Four of these hold an adjustable bridge at a fixed distance behind the column's frame of a wrapping machine. The bridge carries the bearings of a turning arm, and is shifted sideways by 35 mm to reset the bag length.

From the frame's rear face as zero:
- The frame is 8 mm thick, with a through M8 thread for each pillar.
- The bridge's inner face lies at 136 mm. It is an 8 mm plate with 9 mm slots, clamped to each pillar by an M8 × 20 bolt from outside.

The clutch slips at 18 N m. That puts 467 N on the bridge from a chain wheel of 38.6 mm radius and 947 N from a crank at 19 mm, so at most 1.4 kN, or about 350 N sideways on each pillar. The direction changes every turn.

At one end of the setting, the arm's tip sweeps within 9.4 mm of a pillar's axis. The space is closed, with oily chains. Make 1,200 a year.

What matters here is stiffness sideways, in little room. I take 16 mm round bar. With both ends held square, 350 N moves the bridge 350 × 136³/(12 × 210,000 × 3,217) = 0.11 mm; a 12 mm bar would move three times as far. A 20 mm bar would be struck by the arm, whose tip passes 9.4 mm from the axis. At 16 mm, 1.4 mm is left.

The end face also gives the bridge 3 mm of seat on each side of its 9 mm slot.

One end has an M8 stud 8 mm long, as deep as the frame is thick, with a run-out groove so that the shoulder seats flat. The other is tapped M8, 16 mm deep; the bolt uses 12 mm of it. A 5 mm cross hole, 30 mm from that end, takes a tommy bar for tightening.

1,200 a year with two threads suit turning from free-cutting steel. Zinc plating protects it.

CAD program (FreeCAD, mm):

```python
"""Bridge pillar."""

import math
import FreeCAD as App
import Part
from FreeCAD import Vector

FRAME_BACK = 185
COARSE = {3: 0.5, 4: 0.7, 5: 0.8, 6: 1, 8: 1.25, 10: 1.5, 12: 1.75, 16: 2, 20: 2.5}  # ISO 261
TAP_DRILL = {3: 2.5, 4: 3.3, 5: 4.2, 6: 5, 8: 6.8, 10: 8.5, 12: 10.2, 16: 14, 20: 17.5}  # ISO 2306
RIGHT = Vector(1, 0, 0)
UP = Vector(0, 0, 1)


def tap(start, end, diameter):
    """A blind thread from the face at start, its core drilled three pitches deeper."""
    core_end = end - 3 * COARSE[diameter]
    return [
        Part.makeCylinder(diameter / 2, start - end, Vector(0, 0, end)),
        Part.makeCylinder(TAP_DRILL[diameter] / 2, start - core_end, Vector(0, 0, core_end)),
    ]


def turned(profile):
    """Revolves corners (radius, z) about z."""
    points = [Vector(radius, 0, z) for radius, z in profile]
    face = Part.Face(Part.makePolygon(points + points[:1]))
    return face.revolve(Vector(0, 0, 0), UP, 360)


def stepped(start, *steps, edge=0.5):
    """A turned piece along z from start, in steps (diameter, to z), with both ends chamfered."""
    corners, z = [], start
    for diameter, end in steps:
        corners += [(diameter / 2, z), (diameter / 2, end)]
        z = end
    first, last = corners[0][0], corners[-1][0]
    return turned([(0, start), (first - edge, start), (first, start + edge), *corners[1:-1],
                   (last, z - edge), (last - edge, z), (0, z)])


def thread_relief(diameter, shoulder):
    """The run-out between a shoulder and the outside thread that leaves it downwards."""
    end = shoulder - math.ceil(1.5 * COARSE[diameter])
    inner = round(diameter - 1.3 * COARSE[diameter], 1) / 2
    outer = (diameter + 1) / 2
    return turned([(inner, end), (outer, end), (outer, shoulder), (inner, shoulder)])


BRIDGE_Y = 321

length = BRIDGE_Y - FRAME_BACK
pillar = stepped(-8, (8, 0), (16, length))
pillar = pillar.cut(thread_relief(8, 0))
for hole in tap(length, length - 16, 8):
    pillar = pillar.cut(hole)
pillar = pillar.cut(Part.makeCylinder(5 / 2, 18, Vector(-9, 0, length - 30), RIGHT))  # for a tommy bar

result = pillar.removeSplitter()
Part.show(result)
```
